- Joins a robot's elbow to its forearm reducer, and is that drive's oil case. Datum: elbow face z = 0, on the roll axis.
- Elbow: 168 mm bore; M6 threads every 30° on a 186 mm circle, none at 0°; 6 mm pin at 45°.
- Reducer: seat at z = 75; body 172 mm, flange 200 × 14 mm; twelve M6 screws on a 186 mm circle, from 15°; 6 mm pin at 0°.
- Its gear, 92.5 mm across, turns at z = 20 to 34. Its 45 mm cable tube ends at z = 1 and needs a 62 × 8 mm seal.
- Motor: flange at z = -4, 60 mm off axis at 0°; pilot 36 mm, four M5 threads on a 50 mm circle.
- The forearm's rim, 208 mm across, turns from z = 91.
- Loads: 2,750 N m tilting, 650 N m roll torque.
- Mastering: a gauge's 6 mm pin enters the rim 5 mm deep at 75°, z = 60, in line with a like seat in the forearm at z = 124.
- Oil must be changeable in place, with the roll axis level and 90° up. Six a year.

Everything but the motor lies on one axis, so this is a cup turned from 6061-T6 bar. Spigot, seal seat and reducer bore share that axis.

The wall is 15 mm thick, from the 172 mm bore to a 202 mm waist. Both screw circles are 186 mm, so long elbow screws pass down the wall between the reducer's threads. Their heads are sunk below the reducer's seat. Tilting adds about 2 × 2,750 / (11 × 0.093) = 5.4 kN to the worst of the eleven elbow screws. Class 12.9 would allow an M6 about 17 kN of preload, but the 35 mm² of aluminium under its head would yield at 17,000 / 35 = 490 MPa. So these screws are tightened to 9 N m, for about 9 kN and 260 MPa. That keeps the joint shut, and its friction holds 11 × 9,000 × 0.15 × 0.093 = 1,380 N m of roll torque.

The floor is 14 mm thick with its spigot. It holds the tube's seal and, beside it, the motor, which is screwed on from inside before the reducer closes the cup. Neither joint has an O-ring; anaerobic flange sealant closes both. On the faces alone it would be weak: only 1 mm is left between the reducer's bore and the elbow screws' counterbores, and between two of the motor screws' holes and the spigot's edge. That is too little for an O-ring as well. So sealant also goes round the reducer's pilot, close under its flange, and under the heads of all four motor screws, where it stops the oil before it reaches a counterbore or a screw's hole. It cures for a day before the oil goes in. Both joints are opened only for repair, and are then cleaned and sealed anew.

Toward the forearm the cup swells to 210 mm. Its lip covers the reducer's flange and stops 2 mm short of the turning rim. Two M10×1 plugs in the waist serve the oil.

CAD program (CadQuery, mm):

```python
"""Roll housing."""

import math
import cadquery as cq

CLEAR = {3: 3.4, 4: 4.5, 5: 5.5, 6: 6.6, 8: 9, 10: 11, 12: 13.5, 16: 17.5, 20: 22}
COUNTERBORE = {4: 8.5, 5: 10, 6: 11, 8: 15, 12: 20}
WIDE_PLAY = 0.2  # of the spigot in the elbow's milled bore; it does not set the centre distance of the gears
DOWELS = {6: 16, 8: 20, 10: 30}  # ISO 2338: diameter and length; half of it is pressed in. Where a pilot or another dowel centres the piece, a diamond pin clocks it


def ring(radius, count, start=0.0):
    """Points evenly spaced on a circle."""
    return [polar(radius, start + 360 * k / count) for k in range(count)]


def polar(radius, angle):
    return radius * math.cos(math.radians(angle)), radius * math.sin(math.radians(angle))


def both(value):
    return -value, value


def shifted(points, dx, dy=0):
    return [(x + dx, y + dy) for x, y in points]


STOCK = 4  # how far the spigot stands out below z = 0
SMALL_MOTOR = dict(pcd=50, pilot=36)
SMALL_DRIVE = dict(flange=200, flange_t=14, body=172, case=(93, 12, 6), tube=45, seal=(45, 62, 8), module=1.25, gear=72, pinion=24)
OIL_PLUG = (10, 1, 8)


def centres(drive):
    return drive["module"] * (drive["gear"] + drive["pinion"]) / 2


def bolts(pattern):
    """The points of a bolt circle (radius, count, thread), none of them on the x axis."""
    return ring(pattern[0], pattern[1], 180 / pattern[1])


def pin_in(pattern):
    """The place of the dowel in a bolt circle."""
    return [(pattern[0], 0)]


def motor_bolts(motor):
    return ring(motor["pcd"] / 2, 4, 45)


ELBOW_FRONT = 230
CUP_R, CUP_SEAT, CUP_SPIGOT, CUP_BOLTS, CUP_PINS = 105, 305, 168, ring(93, 12)[1:], [polar(93, 45)]  # no screw at 0°, where the motor passes
ROLL_MOTOR_AT = (centres(SMALL_DRIVE), 0)
GAUGE_D, GAUGE_DEEP, ROLL_GAUGE = 6, 5, 75


def radial(r, angle, z):
    """A spot on the rim of a round piece."""
    return cq.Plane(origin=(*polar(r, angle), z), xDir=(0, 0, 1), normal=(*polar(1, angle), 0))


def holes(plane, points, d, depth):
    """Flat-ended holes that go into a plane."""
    return cq.Workplane(plane).pushPoints(points).circle(d / 2).extrude(-depth)


def bore(plane, d, depth):
    return holes(plane, [(0, 0)], d, depth)


def dowel_holes(plane, points, d):
    return holes(plane, points, d, DOWELS[d] / 2 + 1)


def level(z):
    return cq.Plane(origin=(0, 0, z), xDir=(1, 0, 0), normal=(0, 0, 1))


def broken(profile):
    """A turned profile (r, z) whose corners (r, z, chamfer) are broken."""
    points = []
    for k, corner in enumerate(profile):
        if len(corner) == 2:
            points.append(corner)
            continue
        for other in (profile[k - 1], profile[(k + 1) % len(profile)]):
            share = corner[2] / math.dist(other[:2], corner[:2])
            points.append((corner[0] + (other[0] - corner[0]) * share, corner[1] + (other[1] - corner[1]) * share))
    return points


CUP_DEEP, CUP_FLOOR, CUP_SCREW_SEAT = CUP_SEAT - ELBOW_FRONT, 10, 68
CUP_PORT, CUP_SEAL_AT = SMALL_DRIVE["tube"] + 4, CUP_FLOOR - SMALL_DRIVE["seal"][2]
CUP_WAIST, CUP_COLLAR, CUP_END, CUP_LIP = 101, 52, CUP_DEEP + SMALL_DRIVE["flange_t"], SMALL_DRIVE["flange"] / 2 + 0.5  # the waist swells to a collar, whose lip hides the reducer's flange
CUP_PLUGS = [radial(CUP_WAIST, angle, 24) for angle in both(105)]
CUP_WALL = CUP_WAIST - SMALL_DRIVE["body"] / 2
ROLL_HOUSING = [(CUP_PORT / 2, -STOCK, 1), ((CUP_SPIGOT - WIDE_PLAY) / 2, -STOCK, 0.5), ((CUP_SPIGOT - WIDE_PLAY) / 2, 0), (CUP_WAIST, 0), (CUP_WAIST, CUP_COLLAR - 18), (CUP_R, CUP_COLLAR), (CUP_R, CUP_END, 1),
                (CUP_LIP, CUP_END, 0.5), (CUP_LIP, CUP_DEEP), (SMALL_DRIVE["body"] / 2, CUP_DEEP, 0.5), (SMALL_DRIVE["body"] / 2, CUP_FLOOR), (SMALL_DRIVE["seal"][1] / 2, CUP_FLOOR, 0.5),
                (SMALL_DRIVE["seal"][1] / 2, CUP_SEAL_AT), (CUP_PORT / 2, CUP_SEAL_AT)]

cup = (
    cq.Workplane("XZ").polyline(broken(ROLL_HOUSING)).close().revolve(360, (0, 0), (0, 1))
    .cut(holes(level(CUP_FLOOR), [ROLL_MOTOR_AT], SMALL_MOTOR["pilot"], CUP_FLOOR + STOCK))
    .cut(holes(level(CUP_FLOOR), shifted(motor_bolts(SMALL_MOTOR), *ROLL_MOTOR_AT), CLEAR[5], CUP_FLOOR + STOCK))  # the heads stand in the oil, on sealant
    .cut(holes(level(CUP_DEEP), bolts(SMALL_DRIVE["case"]), 6, 16))
    .cut(holes(level(CUP_DEEP), CUP_BOLTS, COUNTERBORE[6], CUP_DEEP - CUP_SCREW_SEAT))  # they leave 1 mm of face, so sealant goes round the reducer's pilot too
    .cut(holes(level(CUP_DEEP), CUP_BOLTS, CLEAR[6], CUP_DEEP))
)
for spot in CUP_PLUGS:
    cup = cup.cut(bore(spot, OIL_PLUG[0], 12)).cut(bore(spot, OIL_PLUG[0] - OIL_PLUG[1], CUP_WALL + 2))
cup = (
    cup.cut(dowel_holes(level(CUP_DEEP), pin_in(SMALL_DRIVE["case"]), 6))
    .cut(dowel_holes(level(DOWELS[6] / 2 + 1), CUP_PINS, 6))
    .cut(bore(radial(CUP_R + 2, ROLL_GAUGE, 60), GAUGE_D, GAUGE_DEEP + 2))
)

result = cup
```
